A pair of these holds the foot of a hydraulic cylinder that tilts an arm. The cylinder's eye sits between them on a horizontal pin.

The datum is the pin's axis.
- Pin: 32 mm across. The eye is 32 mm wide and needs 0.5 mm on each side. The pin's retaining rings expect each lug to be 32 mm thick.
- Slide plate: vertical face 48 mm behind the axis, with a pocket 3 mm deep and 80.1 mm high, centred on the axis. The plate is 25 mm thick. Nothing may stand proud of its rear face.
- Thrust: 7.8 kN on each lug, towards the plate and down. The cylinder stands at 44° to the horizontal at rest and 77.5° when raised.
- A valve block on the cylinder, wider than the eye, begins 40 mm from the axis and swings with it.
- Yearly need: 80.

When the cylinder is raised, nearly all its thrust runs down the plate: 7.8 kN × sin 77.5° = 7.6 kN. The screws should not have to hold that by friction. The lug's foot is 80 mm long and stands in the pocket, so the pocket's edge takes it: 7,600 / (3 × 32) = 79 N/mm², easy for S355.

The same force, about 50 mm from the plate, tries to tip the lug. Two M12 threads, 48 mm apart, hold it down. The upper screw sees about 5 kN. The screws come from behind with their heads sunk in the plate, so the lug has blind threads 25 mm deep.

The head has a 27 mm radius: 11 mm of metal round the bore and 13 mm of air to the valve block. Straight flanks widen from it to the foot. The profile is milled from 32 mm thick stock, and a 1 mm chamfer on one side of the bore leads the pin in.

The part in CadQuery (millimetres):

```python
"""Foot lug, drawn lying on its side: the pin's axis is z, and the foot points along +y to the slide plate."""

import math
import cadquery as cq

THREAD = {12: (1.75, 10.2)}
SLIDE_X = 202
SLIDE_T = 25
SLIDE_BACK = SLIDE_X + SLIDE_T
FOOT_AT = (275, 115)
EYE_D = 32
EYE_LUG_T = 32
EYE_LUG_R = 27
FOOT_LUG_L, FOOT_SEAT, FOOT_SCREWS = 80, 3, (-24, 24)


def tap(body, plane, points, size, depth):
    """A blind thread, drilled three pitches deeper."""
    pitch, core = THREAD[size]
    return (
        body.copyWorkplane(plane)
        .pushPoints(points)
        .circle(size / 2)
        .cutBlind(depth)
        .copyWorkplane(plane)
        .pushPoints(points)
        .circle(core / 2)
        .cutBlind(depth + math.ceil(3 * pitch))
    )


def lead_in(body, size):
    """A 45 degree chamfer in the mouth of a hole."""
    return body.faces(">Z").edges(cq.selectors.RadiusNthSelector(0)).chamfer(size)


def ear(height, half_foot):
    """Outline of a lug round a pin at the origin, which widens to its foot at v = height."""
    touch = math.atan2(height, half_foot) - math.acos(EYE_LUG_R / math.hypot(height, half_foot))
    u, v = EYE_LUG_R * math.cos(touch), EYE_LUG_R * math.sin(touch)
    return (
        cq.Workplane("XY")
        .moveTo(u, v)
        .lineTo(half_foot, height)
        .lineTo(-half_foot, height)
        .lineTo(-u, v)
        .threePointArc((0, -EYE_LUG_R), (u, v))
        .close()
    )


FOOT_LUG_H = FOOT_AT[0] - SLIDE_BACK + FOOT_SEAT

part = (
    ear(FOOT_LUG_H - 8, FOOT_LUG_L / 2)
    .extrude(EYE_LUG_T / 2, both=True)
    .union(cq.Workplane("XY").box(FOOT_LUG_L, 8, EYE_LUG_T).translate((0, FOOT_LUG_H - 4, 0)))
    .copyWorkplane(cq.Workplane("XY", origin=(0, 0, EYE_LUG_T / 2)))
    .hole(EYE_D, EYE_LUG_T)
)
part = lead_in(part, 1)
part = tap(part, cq.Workplane("XZ", origin=(0, FOOT_LUG_H, 0)), [(x, 0) for x in FOOT_SCREWS], 12, 25)

result = part
```
